The slag cart of a laser cutter stands under the machine, behind a control cabinet that reaches down almost to it. Design the handle by which it is pulled out to the front. Measure x from the cart's middle, y from its front end, z from the floor (mm).
- The cart's flat sides are at x ±490, from z 55 up to an outward rim at z 166. Its front wheels begin at y -345.
- The cabinet's underside is at z 200 and its front face at y 450.
- A hand needs 45 between the cabinet and the grip.
- Guide skirts hang at x ±526 on both sides.
- Pull: about 330 N, estimated as 375 kg × 9.81 × 0.09: 0.03 for rolling, and 0.06 for the wheels' plain nylon bores on their steel studs (0.3 × 15.8 / 80).
- Used daily, with or without gloves.
- 200 a year.

The grip must come out from under the cabinet, so this is a long bow and not a bracket on the cart's front. I cut a strip of S235, 40 x 8 mm, and bend it, to 12 mm inside, to a U that embraces the cart.

Each arm laps the cart's side by 150 mm, which gives a long weld and stays well short of the wheel. The arms lie flat on the sides, 28 mm inside the skirts. The grip's inner face is at y 496, 46 mm in front of the cabinet.

The strip stands on edge: its 40 mm keep the 500 mm reach from drooping. The pull bends the grip across its thickness. At 5 mm, a pull in the middle gives 330 × 985 / 4 / 167 = 487 N/mm² if the corners were hinges, and still about 290 with stiff corners, but S235 yields at 235: such a grip bends for good. So the strip is 8 mm thick, and even hinged corners give only 330 × 988 / 4 / 427 = 191 N/mm². The grip will still spring visibly; two hands near the corners avoid it.

Long edges are broken 0.3 mm for the hands.

CAD program (build123d, mm):

```python
"""Cart handle. A bow that reaches out under the cabinet. z = 0 is the strip's top edge, 158 above the floor; y = 0 is the cart's front end."""

import math
from build123d import *

RIGHT = (1, 0, 0)
FRONT = (0, 1, 0)
UP = (0, 0, 1)
BOTH = (1, -1)
EDGE_BREAK = 0.3  # on cut edges that a hand meets
FINGER_GAP = 25
CART_W = 980
HANDLE_L = 500
HANDLE_LAP = 150
HANDLE_H = 40
HANDLE_T = 8  # the pull bends the grip across it


def outline(points):
    """A sketch through corners (u, v) or (u, v, radius)."""
    if sum(a[0] * b[1] - b[0] * a[1] for a, b in zip(points, points[1:] + points[:1])) < 0:
        points = points[::-1]
    with BuildSketch() as sketch:
        Polygon(*[p[:2] for p in points], align=None)
        for radius in sorted({p[2] for p in points if len(p) > 2 and p[2]}):
            rounded = [p[:2] for p in points if p[2:] == (radius,)]
            fillet([v for v in sketch.vertices() if any(math.dist((v.X, v.Y), p) < 0.001 for p in rounded)], radius)
    return sketch.sketch


def arch(half, z0, z1, radius):
    return [(half, z0), (half, z1, radius), (-half, z1, radius), (-half, z0)]


def folded(line, t, radius=None):
    """The section of a sheet of thickness t that is bent along its middle line; a corner may name its own inside radius."""
    ways = [(Vector(b[:2]) - Vector(a[:2])).normalized() for a, b in zip(line, line[1:])]
    sides = {1: [], -1: []}
    for point, before, after in zip(line, ways[:1] + ways, ways + ways[-1:]):
        mitre = Vector(-before.Y - after.Y, before.X + after.X) * (t / 2 / (1 + before.dot(after)))
        turn, inside = before.cross(after).Z, point[2] if len(point) > 2 else radius or t
        for s in BOTH:
            sides[s].append((point[0] + s * mitre.X, point[1] + s * mitre.Y, 0 if abs(turn) < 0.001 else inside + t * (s * turn < 0)))
    return sides[1] + sides[-1][::-1]


def prism(axis, start, end, *outlines, mode=Mode.ADD):
    """Extrudes outlines along an axis; they are drawn in (y, z), (x, z) or (x, y)."""
    plane, way = {"x": (Plane.YZ.offset(start), RIGHT), "y": (Plane.XZ.offset(-start), FRONT), "z": (Plane.XY.offset(start), UP)}[axis]
    extrude([plane * outline(points).face() for points in outlines], amount=end - start, dir=way, mode=mode)


def break_edges(sheet, size, over=FINGER_GAP):
    """Chamfers the cut edges of a sheet piece that are over so long, on both sides; a size of 0 leaves it as the laser cuts it."""
    if size:
        normals = {}
        for face in sheet.faces():
            for edge in face.edges().filter_by(lambda edge: max(edge.bounding_box().size) > over):
                normals.setdefault(edge, []).append(face.normal_at(edge @ 0.5))
        chamfer([edge for edge, sides in normals.items() if sides[0].get_angle(sides[-1]) > 45], size)


edge_break = EDGE_BREAK

with BuildPart() as handle:
    prism("z", -HANDLE_H, 0, folded(arch((CART_W + HANDLE_T) / 2, -HANDLE_LAP, HANDLE_L, 12), HANDLE_T))
    break_edges(handle.part, edge_break)

result = handle.part
```
